A reactor stands on a front and a rear foot. The rear foot's bolts are insulated, so it needs another path to the earth screw on the front foot. Three of these parts give that path.

- Heights are from the mounting plate. The core's underside is at 2.5 mm; the part must pass below it without touching core or plate.
- It is clamped at front and rear between a tie plate and a foot. The tie plates' outer faces are 68 mm apart.
- The clamping bolt runs front to rear at 20 mm, in a tube of 8 mm diameter. The feet are 30 mm high.
- At most 0.6 mm thick where clamped.
- At least 8 mm² of conductor in each part.
- Damp cabinet air, up to 100 °C; contact must stay good for the unit's life.

Thin copper strip suits a low-resistance link in a 2.5 mm high passage. I take ETP copper, 20 x 0.5 mm, which gives 10 mm² against the 8 asked. Tin keeps the clamped faces from oxidising in damp air.

The shape is a U, 68 mm wide inside, so its legs lie flat on the tie plates. Its base occupies 1 to 1.5 mm above the mounting plate, which leaves 1 mm to the plate and 1 mm to the core.

Each leg has an 8.5 mm hole, 19 mm above the strap's underside, for the bolt's tube. The holes lie inside the clamped joints, so the run between the joints keeps its full width. The legs end at 29 mm, inside the feet's 30.

A progressive die pierces, bends and parts it. The inside bend radius is 1 mm, twice the thickness, which soft copper takes without cracking.

The model, in FreeCAD:

```python
"""Earth strap. A U whose legs are clamped between the tie plates and the feet, one at each lower bolt.

z = 0 is the strap's underside, which lies STRAP_Z above the mounting plate; LOW_BOLT is measured from the plate.
"""

import FreeCAD as App
import Part
from FreeCAD import Vector

STACK = 65
LOW_BOLT = 20
BOLT_HOLE = 8.5
TIE_T = 1.5
CLAMP_IN = STACK / 2 + TIE_T
BAR_T = 3
CLAMP_OUT = CLAMP_IN + BAR_T  # a foot's outer face; foot and strap together are BAR_T thick
STRAP_W, STRAP_T, STRAP_R, STRAP_Z, STRAP_H = 20, 0.5, 1, 1, 28
FOOT_IN = CLAMP_IN + STRAP_T


def rounded_block(half_width, z, radius):
    """A block across the strap's width, with its two bottom edges along x rounded."""
    block = Part.makeBox(STRAP_W, 2 * half_width, STRAP_H, Vector(-STRAP_W / 2, -half_width, z))
    edges = [e for e in block.Edges
             if abs(e.CenterOfMass.x) < 1e-6 and abs(e.CenterOfMass.z - z) < 1e-6]
    return block.makeFillet(radius, edges)


outer = rounded_block(FOOT_IN, 0, STRAP_R + STRAP_T)
inner = rounded_block(CLAMP_IN, STRAP_T, STRAP_R)
strap = outer.cut(inner)

bolt_hole = Part.makeCylinder(BOLT_HOLE / 2, 2 * CLAMP_OUT,
                              Vector(0, -CLAMP_OUT, LOW_BOLT - STRAP_Z), Vector(0, 1, 0))
strap = strap.cut(bolt_hole)

result = strap
Part.show(result)
```
